This is the lower half of a clamp that holds four 5 mm arms in a camera drone, and it also carries the nose. Datum: centre of the flight stack, x forward, y left, in mm.

- M3 screws enter from below at (±15.25, ±15.25), (19.3, ±22.7), (−25.0, ±21.1), (29.8, ±13.7), (−29.8, ±12) and (77.3, ±13.7).
- Arms leave towards motors at (44.7, ±89) and (−92.9, ±89). They need support to 64.5 mm (front) and 90 mm (rear) from the motor axes.
- Nose feet stand on it at x 73.2 to 80, y ±11.2 to ±16.2.
- M2 screw heads, 3.8 across, at (±10, ±10) above it must be reachable from below.
- A hard landing brings 9 N·m through one rear arm.
- Nothing behind x −34 needs it.
- It must be light, cheap and non-conducting, for outdoor use.
- 600 a year.

The plate must spread arm loads, insulate and cost little, so it is routed from 2.4 mm glass-epoxy sheet, which needs no tooling.

Four ears reach out under the arms. Their edges lie nearly square to each arm, so the arm bends over a straight edge. Between the ears the outline draws in to y ±19.6, and it stops at x −34, where its work ends.

The 14 holes are 3.2 mm, opened to 3.8 mm on the underside where the screws enter. A central window, 24.4 mm wide, leaves the M2 heads open to a key from below.

The nose is a strip with three pairs of slanted windows, which save mass. They leave a 4.2 mm spine and side rails, and the strip widens to 36 mm under the feet. I estimate a peak of 110 MPa in the landing, against 345 MPa for the sheet's weaker direction. That is still to be tested.

The model, in FreeCAD:

```python
"""Bottom plate."""

import FreeCAD as App
import Part
from FreeCAD import Vector
from math import cos, radians, sin, sqrt, tan

M3_CLEAR = 3.2
PLATE_T = 2.4
EDGE_CHAMFER = 0.5
CORNER_R = 1.1
LEAD_IN = 0.3
WHEELBASE = 225.0
MOTOR_Y = 89.0
FRONT_MOTOR = (44.7, MOTOR_Y)
REAR_MOTOR = (FRONT_MOTOR[0] - sqrt(WHEELBASE**2 - (2 * MOTOR_Y) ** 2), MOTOR_Y)
FRONT_ANGLE, REAR_ANGLE = 69.0, 135.0
STACK = 30.5
CAGE_Y = 13.7
MID_POST = (-29.8, 12.0)
CAGE_LEG = (29.8, CAGE_Y)
CAGE_FOOT = (77.3, CAGE_Y)
FRONT_NUT_REACH, REAR_NUT_REACH = 71.0, 96.0  # from the motor axis along the arm
REAR_LOBE = [(-34.0, 11.0, 3.0), (-31.5, 7.5, 3.0), (-24.0, 5.5, 3.0)]
WAIST = [(16.9, 30.7), (10.5, 19.6, 2.0), (-8.5, 19.6, 2.0), (-24.4, 30.5)]
BOTTOM_NOSE = [(77.5, 7.5), (80.5, 11.0, 2.0), (80.5, 15.5, 2.0), (77.5, 18.0, 3.0), (69.5, 18.0, 3.0), (66.0, 15.0, 2.0), (47.0, 15.0), (45.0, 16.6), (35.0, 16.6, 2.0), (26.8, 26.7)]
BOTTOM_TAIL = [(-34.0, 20.4, 3.0), *REAR_LOBE, (-22.0, 0, 3.0)]
SPINE_Y, BOTTOM_RAIL_Y = 2.1, 9.4  # windows lie between a plate's spine and its side rails
BOTTOM_WINDOWS = [
    [(26.0, SPINE_Y), (41.5, SPINE_Y), (35.3, BOTTOM_RAIL_Y), (26.0, 6.3)],
    [(48.0, SPINE_Y), (59.8, SPINE_Y), (52.0, BOTTOM_RAIL_Y), (40.5, BOTTOM_RAIL_Y)],
    [(65.0, SPINE_Y), (75.5, SPINE_Y), (69.0, BOTTOM_RAIL_Y), (57.3, BOTTOM_RAIL_Y)],
]
STACK_WINDOW = [(15.0, 0), (12.2, 12.2), (-12.2, 12.2), (-15.0, 0)]  # like the arm roots, it clears the ISO 4762 M2 heads of a 20 x 20 stack
STACK_WINDOW_R = 2.0


def outline(corners, radius=CORNER_R):
    """A face through the corners, each rounded by its own radius or the common one."""
    points = [Vector(c[0], c[1], 0) for c in corners]
    radii = [c[2] if len(c) > 2 else radius for c in corners]
    arcs = []
    for i, (p, r) in enumerate(zip(points, radii)):
        back = (points[i - 1] - p).normalize()
        ahead = (points[(i + 1) % len(points)] - p).normalize()
        half_angle = back.getAngle(ahead) / 2
        reach = r / tan(half_angle)
        middle = p + (back + ahead).normalize() * (r / sin(half_angle) - r)
        arcs.append((p + back * reach, middle, p + ahead * reach))
    edges = []
    for i, arc in enumerate(arcs):
        edges.append(Part.Arc(*arc).toShape())
        edges.append(Part.LineSegment(arc[2], arcs[(i + 1) % len(arcs)][0]).toShape())
    return Part.Face(Part.Wire(edges))


def other_side(corners):
    return [(x, -y, *rest) for x, y, *rest in corners]


def whole(half):
    """The corners of a symmetric outline, from its left half."""
    return [*half, *other_side([c for c in reversed(half) if c[1] != 0])]


def both_sides(*places):
    return [(x, side * y) for x, y in places for side in (1, -1)]


def square(size, x=0.0):
    return both_sides((x + size / 2, size / 2), (x - size / 2, size / 2))


def window_pairs(windows, radius=CORNER_R):
    return [outline(corners, radius) for window in windows for corners in (window, other_side(window))]


def step(start, length, angle):
    return (start[0] + length * cos(radians(angle)), start[1] + length * sin(radians(angle)))


FRONT_NUT = step(FRONT_MOTOR, -FRONT_NUT_REACH, FRONT_ANGLE)
REAR_NUT = step(REAR_MOTOR, -REAR_NUT_REACH, REAR_ANGLE)
ARM_SCREWS = both_sides(FRONT_NUT, REAR_NUT)
STACK_SCREWS = square(STACK)
POST_SCREWS = both_sides(CAGE_LEG, MID_POST)
PRESS_NUTS = ARM_SCREWS + STACK_SCREWS
BOTTOM_SCREWS = PRESS_NUTS + POST_SCREWS + both_sides(CAGE_FOOT)


def rim(part):
    """The outer edges of a plate's two faces."""
    return [e for e in part.Edges if e.BoundBox.ZLength < PLATE_T / 2]


def plate(half, windows, screws):
    """A routed plate with chamfered rims. The M3 holes have a lead-in where their screws enter."""
    part = outline(whole(half)).extrude(Vector(0, 0, PLATE_T))
    part = part.makeChamfer(EDGE_CHAMFER, rim(part))
    part = part.cut([window.extrude(Vector(0, 0, PLATE_T)) for window in windows])
    holes = []
    for x, y in screws:
        holes.append(Part.makeCone(M3_CLEAR / 2 + LEAD_IN, M3_CLEAR / 2, LEAD_IN, Vector(x, y, 0)))
        holes.append(Part.makeCylinder(M3_CLEAR / 2, PLATE_T - LEAD_IN, Vector(x, y, LEAD_IN)))
    return part.cut(holes)


stack_window = outline(whole(STACK_WINDOW), STACK_WINDOW_R)

result = plate([*BOTTOM_NOSE, *WAIST, *BOTTOM_TAIL], [*window_pairs(BOTTOM_WINDOWS), stack_window], BOTTOM_SCREWS)
Part.show(result)
```
